The inside lever of a door lock pushes onto a sleeve and must stay there until someone presses a pin through a small window in its neck. Design the sliding catch that holds it. Datum: the sleeve's axis; x points to the window.

The sleeve is 19.9 across with a 14 bore. A slot, 9.3 wide and 2.3 high, opens from the bore toward +x. Opposite it, a spring of 4.5 outside diameter and 0.35 wire seats at x -8.5 and should be 4.5 long at rest. The lever's bore has a radius of about 10.1, and its window is 6.4 x 2.2.

A locking bar, 4 along x and 3 across, runs through on the axis. Sleeve and catch turn 60 degrees either way round it, and the catch must also be free to move in with the lever level. A person may pull the lever with 400 N. 5,000 a year.

Everything here happens in one plane, so the catch is a flat plate: 2 mm stainless steel 304, laser-cut and tumbled.

A tongue 6 wide stands 2 mm out of the sleeve, in the lever's window. The 400 N pull shears it over 6 x 2 mm, only 33 MPa. Its tip has the sleeve's own curve, so 2 mm of travel brings it flush and frees the lever. The 9 mm wide body behind it forms shoulders that rest against the lever's bore and set how far the tongue comes out.

The opening for the bar combines two needs. A radius of 2.8 lets the bar's corners, 2.5 from the axis, turn freely. Toward the window the opening runs on to 4.1, so the catch can move in 2 mm and still miss the bar by 0.1.

The rear corners are cut off, as square ones would strike the 14 bore when the catch is pressed. A peg 3 wide and 2 long centres the spring.

The model, in CadQuery:

```python
"""Inside catch."""

import cadquery as cq

BORE = 20
SLEEVE_D = 19.9
BAR_W = 4
CATCH_W = 9
CATCH_T = 2
CATCH_BACK = -4
CATCH_SEAT = -8.5
TONGUE_W = 6
WINDOW_R = 2.8
CATCH_TRAVEL = 2
CATCH_SPRING = 4.5, 0.35, 3, 6.5, CATCH_BACK - CATCH_SEAT


def symmetric(half):
    """The corners of an outline that is symmetric about x."""
    return half + [(x, -y) for x, y in reversed(half)]


front = BAR_W / 2 + CATCH_TRAVEL + 0.1

peg = CATCH_SPRING[0] / 2 - CATCH_SPRING[1] - 0.4

body = (
    cq.Workplane("XY")
    .polyline(symmetric([
        (BORE, CATCH_W / 2),
        (CATCH_BACK + 2, CATCH_W / 2),
        (CATCH_BACK, CATCH_W / 2 - 2),
        (CATCH_BACK, peg),
        (CATCH_BACK - 2, peg),
    ]))
    .close()
    .extrude(CATCH_T / 2, both=True)
    .intersect(cq.Workplane("XY").circle(BORE / 2 + 0.1).extrude(CATCH_T, both=True))
)

tongue = (
    cq.Workplane("XY")
    .box(BORE, TONGUE_W, CATCH_T, centered=(False, True, True))
    .intersect(
        cq.Workplane("XY")
        .center(CATCH_TRAVEL, 0)
        .circle(SLEEVE_D / 2)
        .extrude(CATCH_T, both=True)
    )
)

window = (
    cq.Workplane("XY")
    .moveTo(front, WINDOW_R)
    .lineTo(0, WINDOW_R)
    .threePointArc((-WINDOW_R, 0), (0, -WINDOW_R))
    .lineTo(front, -WINDOW_R)
    .close()
    .extrude(CATCH_T, both=True)
)

result = body.union(tongue).cut(window)
```
